Three motors in an underwater robot each drive a wheel or propeller in the sea through the same extension shaft. Distances are from the motor's face.

- Motor shaft: 8 mm, ending at 17 mm, with a flat 3.2 mm from the axis from 6 mm on.
- The housing leaves a 20 mm bore up to 17.5 mm.
- Ball bearing: 10 mm bore, from 19.5 to 24.5 mm.
- Two lip seals for a 10 mm shaft, from 25.5 to 37.5 mm, up to 3,000 rpm.
- Plastic hub: 8 mm bore, from 39 to 59 mm, with a slot for a 3 x 18 mm cross pin centred at 42 mm. A 1 mm washer lies against its inner face. An M4 screw with a washer must clamp it from the end.
- Worst torque: 1.9 N·m, with 135 N of belt pull at 44.5 mm.
- The outer end is always wet with sea water. 900 a year.

One end of this shaft stands in sea water and the other in a dry box, so it is turned from one piece of 316 stainless and has no joint that could leak.

The dry end is a socket, 16.5 mm across, over the motor's shaft. An M4 set screw at 11 mm presses on the flat; its hold at 1.9 N·m is to be tested. A 12 mm shoulder locates the bearing, and a 10 mm journal runs on through the seals, polished for their lips. 316 cannot be hardened by heat treatment, so the lips will wear it in time.

At 38 mm the shaft steps down to 7.98 mm for the hub, and the step carries the washer. The stub ends at 58.5 mm, 0.5 mm short of the hub, so the end screw clamps the hub and not the shaft.

The weakest section is at the 3 mm cross hole, where 1.9 N·m gives about 28 MPa of shear. The M4 bore stops before it.

The part in CadQuery (millimetres):

```python
"""Drive shaft. A socket for the motor's shaft, a journal for bearing and seals, and a shoulder and cross hole for pulley or propeller"""

import cadquery as cq

BEARING_Z = 19.5
SHAFT_D = 8
SOCKET_D = 16.5
SOCKET_Z = 4
SOCKET_END = 18
SET_SCREW_Z = 11
JOURNAL_D = 10
SHOULDER_Z = 38
HUB_PLAY = 0.02
SHAFT_END = 58.5
SHAFT_THREAD = 10
PIN_D = 3
PIN_Z = 42

journal, stub = JOURNAL_D / 2, (SHAFT_D - HUB_PLAY) / 2
shaft = (
    cq.Workplane("XZ")
    .polyline([
        (SHAFT_D / 2 + 0.4, SOCKET_Z), (SOCKET_D / 2, SOCKET_Z), (SOCKET_D / 2, BEARING_Z - 0.5),
        (journal + 1, BEARING_Z - 0.5), (journal + 1, BEARING_Z), (journal, BEARING_Z),
        (journal, SHOULDER_Z - 0.8), (journal - 0.3, SHOULDER_Z), (stub, SHOULDER_Z),
        (stub, SHAFT_END - 1), (stub - 0.5, SHAFT_END), (0, SHAFT_END),
        (0, SOCKET_END), (SHAFT_D / 2, SOCKET_END), (SHAFT_D / 2, SOCKET_Z + 0.4),
    ])
    .close()
    .revolve(360, (0, 0, 0), (0, 1, 0))
)
pin_hole = cq.Workplane("YZ", origin=(0, 0, PIN_Z)).circle(PIN_D / 2).extrude(SOCKET_D, both=True)
end_thread = cq.Workplane("XY", origin=(0, 0, SHAFT_END)).circle(2).extrude(-SHAFT_THREAD)
end_drill = cq.Workplane("XY", origin=(0, 0, SHAFT_END)).circle(1.65).extrude(-(SHAFT_THREAD + 2))
set_screw = cq.Workplane("YZ", origin=(0, 0, SET_SCREW_Z)).circle(2).extrude(SOCKET_D)

result = shaft.cut(pin_hole).cut(end_thread).cut(end_drill).cut(set_screw)
```
